The shoulder joint of a machine-tending arm has an open bore through which its reducer is bolted, and this part closes that bore against chips and coolant splash, yet comes off for service. Taking the joint's axis and the hub's machined face as datum, the bore is 146 mm wide, the flat face round it runs out to 218 mm, and three M5 threads, 10 mm deep, lie on a 183 mm circle at 60°, 180° and 300° from the arm's length; the bolt heads inside end 36 mm below the face. Three holes by which the casting was clamped for milling, 14 mm wide at the face, lie on a 192 mm circle at 0°, 120° and 240°; they run through the hub, and the part must cover them too. It swings with the arm, carries nothing but a knock from a hand, should leave no edge that catches cables or sleeves, and is needed 30 times a year.

Nothing loads this cap, so shape and a run of 30 decide. I print it in PA12 powder, which needs no mould and stands coolant, then fill and paint it.

It is a shallow dome, 210 mm across, so it stays inside the 218 mm face and covers the clamping holes, which reach out to 206 mm. It is 7 mm high at the rim and 14 mm in the middle, with a rounded edge that lets a sleeve slide off. Its underside is a flat ring from 142 to 210 mm diameter, which seats on the hub from the bore's edge outward. Inside that ring the underside is hollowed, which leaves 3.5 mm at the centre and saves powder.

The three screws pass 5.5 mm holes. Their heads sit in 11 mm pockets on a 4 mm floor, so they hardly stand out of the dome, and an M5 × 12 screw gets 8 mm of thread. The joint is face to face without a gasket: it stops splash and chips, but it is no seal against standing liquid.

The model, in CadQuery:

```python
"""Shoulder cap."""

import cadquery as cq

CLEAR = {3: 3.4, 4: 4.5, 5: 5.5, 6: 6.6, 8: 9, 10: 11, 12: 13.5, 16: 17.5}

hub_r, room = 112, 146
r = hub_r - 7
screw_r = (hub_r + room / 2 - 2) / 2

profile = (
    cq.Sketch()
    .polygon([
        (r, 0), (r - 1, 7), (0.55 * r, 14), (0, 14), (0, 10.5),
        (0.5 * r, 10.5), (room / 2 - 2, 5), (room / 2 - 2, 0), (r, 0),
    ])
    .vertices(cq.selectors.NearestToPointSelector((r - 1, 7, 0)))
    .fillet(4)
    .reset()
    .vertices(cq.selectors.NearestToPointSelector((0.55 * r, 14, 0)))
    .fillet(2 * r)
    .reset()
)


def cap_screws(d, z, length):
    """Rods on the bolt circle of the cap."""
    return (
        cq.Workplane("XY", origin=(0, 0, z))
        .polarArray(screw_r, 60, 360, 3)
        .circle(d / 2)
        .extrude(length)
    )


result = (
    cq.Workplane("XZ")
    .placeSketch(profile)
    .revolve(360, (0, 0, 0), (0, 1, 0))
    .cut(cap_screws(CLEAR[5], 0, 4))
    .cut(cap_screws(11, 4, 12))
)
```
